Each of a serving robot's two drawers latches on a catch at the front end of a 45 mm square aluminium tube, and this piece closes that tube and carries the catch. The tube has 3 mm walls and 1 mm inside corners; the catch has two M4 screws 19 apart, centred 6.5 below the tube's axis, in blind rivet nuts that need a 6 mm hole and grip sheet of 2 to 4 mm. Somebody may tug a latched drawer with 100 N, pulling the catch forward 13 above its screws; the end is in plain sight and gets wet, and 200 caps are needed a year.

The tube's end is open, so the screws have nothing to hold until something fills it. A flat plate set inside the tube does that and can be welded all round and ground flush. A plate on top of the end would add its thickness and show an edge.

The tube's bore is 39 mm, and I make the plate 38.7 square with 1 mm corners. It drops in with 0.15 a side, close enough for a neat weld. Aluminium matches the tube.

The rivet nuts decide the thickness: 2 mm is the least they grip, and the plate needs no more because it is held on all four edges. The two 6 mm holes lie 9.5 either side of the middle and 6.5 below it. It is laser cut with no further work.

CAD program (CadQuery, mm):

```python
"""Strike cap. The left rails' cap, which carries the lock catch. The origin is on the tube's axis, and y points down."""

import cadquery as cq

RIVET_HOLE = {3: 5, 4: 6, 5: 7, 6: 9}  # holes for blind rivet nuts
HALF_W = 250
TOP_T = 2
RAIL = 45
TUBE_WALL = 3
CATCH_SCREW_X, CATCH_SCREW_DROP = (218, 237), 29


def make_rail_cap():
    side = RAIL - 2 * TUBE_WALL - 0.3
    return cq.Workplane("XY").rect(side, side).extrude(TOP_T).edges("|Z").fillet(1)


cap = (
    make_rail_cap()
    .pushPoints([(x - HALF_W + RAIL / 2, CATCH_SCREW_DROP - RAIL / 2) for x in CATCH_SCREW_X])
    .circle(RIVET_HOLE[4] / 2)
    .cutThruAll()
)

result = cap
```
